A tall chair's cloth seat hangs between two side rails, of which this is one. Datum: the top outer corner at mid-length; x outward, y along the rail, z up.

- Legs at y ±184: tenons 17.9 x 22 x 15 mm with 3 mm rounded edges, rising outward at 45°; roots centred at x −43, z −23.
- Each leg holds an M4 nut at x −52.2, z −33.6, for a 40 mm screw that rises outward at 57°.
- Seat cover, 400 mm long: 0.8 mm cloth round a 6.35 mm rod, leaving upward at x −19. It slides in lengthwise.
- Two 100 mm hinges at y ±152: pins at x 8.5, z −6.9; 4 mm leaves running inward and down at 45°; three 4 x 25 mm screws each, 30 mm apart, 41 mm from the pin.
- Loads: the seat pulls 555 N down and about 1.3 kN inward; the rear hinge pulls up to 2.4 kN upward.
- 20,000 a year.

Tenons and hinge leaves both lie at 45°, so the section gets an underside square to the tenons and an outer flank parallel to them. It can then be cut from one moulded beech strip. At 420 mm the rail covers both the seat and the hinges' outer ends.

The seat's edge sits in a keyhole groove. The wrapped rod is 7.95 mm thick: it slides in the 9 mm bore and cannot leave by the 3.5 mm mouth, which still passes two layers of cloth.

The hinge must not press on the thin lip above that bore. Beside the groove the flank therefore curves away from the leaf, and 9.7 mm of wood remains between bore and flank. The hinge's pull works across the grain here, so this neck needs a test.

The mortises stop 8 mm short of the bore. The M4 screws sit in 9.5 mm counterbores inboard of the groove, with about 4 mm of wood between.

The model, in CadQuery:

```python
"""Left seat rail."""

from math import cos, radians, sin, tan
import cadquery as cq

EDGE_R = 3
GLUE = 0.1  # play of glued tenons
LEG_ANGLE = 57
LEG_T = 22
OUTER_Y = 184  # middle of an outer leg
RAIL_L, RAIL_X = 420, 250  # length, outer edge
RAIL_SLOPE, RAIL_W, RAIL_H, RAIL_LAND, RAIL_R = 45, 35.5, 37.5, 6, 1
FLANK_DOWN, CROWN_R = 9, 100  # the outer flank aims this far below the top edge; beside the groove it curves away, so that no hinge bears on the lip
GROOVE_X, GROOVE_DOWN = 231, 7.5
GROOVE_D, GROOVE_MOUTH = 9, 3.5  # keyhole for standard covers with 1/4 inch rods
TENON_AT = 20.5
TENON_W = 18
TENON_R = 2
MORTISE_DEEP = 15.2
PIN_OUT = 1
PIN_BELOW = 14
DRAW_HOLE = 4.5
DRAW_BORE = 9.5
DRAW_SEAT = 35
ARM_X = 237
BASE_W = 34
HINGE_Y = 152
HINGE_T = 4
KNUCKLE_D = 9
LONG_LEAF = 47
LEAF_MARGIN = 6
SCREW_PITCH = 30
SCREW_PILOT = 2.8
RAIL_SCREW_L = 25


def sind(a):
    return sin(radians(a))


def cosd(a):
    return cos(radians(a))


def tand(a):
    return tan(radians(a))


KEEL = cq.Vector((FLANK_DOWN - RAIL_H) / tand(RAIL_SLOPE), 0, -RAIL_H)  # the rail's lowest edge
FLANK = cq.Vector(cosd(RAIL_SLOPE), 0, sind(RAIL_SLOPE))
ACROSS = cq.Vector(-FLANK.z, 0, FLANK.x)
CROWN = KEEL + FLANK * FLANK.dot(cq.Vector(GROOVE_X - RAIL_X, 0, -GROOVE_DOWN) - KEEL)  # where the flank is nearest the groove
RAIL_UNDER = cq.Plane(origin=KEEL + ACROSS * TENON_AT, xDir=(0, 1, 0), normal=FLANK)
LEG = cq.Vector(cosd(LEG_ANGLE), 0, sind(LEG_ANGLE))  # up along the leg
PIN_AT = KEEL + ACROSS * (TENON_AT - PIN_OUT) - FLANK * PIN_BELOW
DRAW_AT = PIN_AT + LEG * DRAW_SEAT  # in the rail
HINGE_X = ARM_X + BASE_W / 2 + KNUCKLE_D / 2
HINGE_Z = -FLANK_DOWN + (HINGE_X - RAIL_X) * tand(RAIL_SLOPE) - KNUCKLE_D / 2 / cosd(RAIL_SLOPE)  # from the top of the rail
RAIL_LEAF = cq.Plane(origin=(HINGE_X - RAIL_X, 0, HINGE_Z), xDir=FLANK * -1, normal=ACROSS * -1)


def rail_strip():
    """The five-sided strip, with a crowned outer flank, that the seat rail is cut from."""
    inner = KEEL + ACROSS * RAIL_W
    corners = [
        (0, -RAIL_LAND, RAIL_R),
        (0, 0, RAIL_R),
        (inner.x - inner.z / tand(RAIL_SLOPE), 0, RAIL_R),
        (inner.x, inner.z, RAIL_R),
        (KEEL.x, KEEL.z, RAIL_R),
        (CROWN.x, CROWN.z, CROWN_R),
    ]
    strip = (
        cq.Workplane("XZ", origin=(0, RAIL_L / 2, 0))
        .polyline([(x, z) for x, z, _ in corners])
        .close()
        .extrude(RAIL_L)
    )
    for x, z, radius in corners:
        strip = strip.edges(cq.selectors.NearestToPointSelector((x, 0, z))).fillet(radius)
    return strip


def grooved_rail():
    """The strip with the keyhole groove for the seat."""
    groove = GROOVE_X - RAIL_X
    keyhole = cq.Workplane("XZ", origin=(groove, RAIL_L / 2, -GROOVE_DOWN)).circle(GROOVE_D / 2).extrude(RAIL_L)
    mouth = (
        cq.Workplane("XZ", origin=(groove, RAIL_L / 2, -GROOVE_DOWN / 2))
        .rect(GROOVE_MOUTH, GROOVE_DOWN)
        .extrude(RAIL_L)
    )
    lips = cq.selectors.BoxSelector((groove - GROOVE_MOUTH, -1, -0.1), (groove + GROOVE_MOUTH, 1, 0.1))
    return rail_strip().cut(keyhole).cut(mouth).edges(lips).fillet(RAIL_R)


leg_y = OUTER_Y
legs = [(-leg_y, 0), (leg_y, 0)]

mortises = (
    cq.Workplane(RAIL_UNDER)
    .pushPoints(legs)
    .rect(LEG_T + GLUE, TENON_W)
    .extrude(MORTISE_DEEP)
    .edges(cq.selectors.ParallelDirSelector(FLANK))
    .fillet(EDGE_R)
)
rail = grooved_rail().cut(mortises)
underside = rail.faces(cq.selectors.DirectionMinMaxSelector(FLANK, False)).val()
rail = rail.newObject([edge for mouth in underside.innerWires() for edge in mouth.Edges()]).chamfer(TENON_R)

draw_plane = cq.Plane(origin=DRAW_AT + LEG * RAIL_H, xDir=(0, 1, 0), normal=LEG)
rail = (
    rail.copyWorkplane(cq.Workplane(draw_plane))
    .pushPoints(legs)
    .cboreHole(DRAW_HOLE, DRAW_BORE, RAIL_H)
)

# the screws of both hinges
screws = [(LONG_LEAF - LEAF_MARGIN, y + k * SCREW_PITCH) for y in (-HINGE_Y, HINGE_Y) for k in (-1, 0, 1)]
rail = (
    rail.copyWorkplane(cq.Workplane(RAIL_LEAF).workplane(offset=HINGE_T - KNUCKLE_D / 2))
    .pushPoints(screws)
    .hole(SCREW_PILOT, RAIL_SCREW_L + 1)
)

result = rail
```
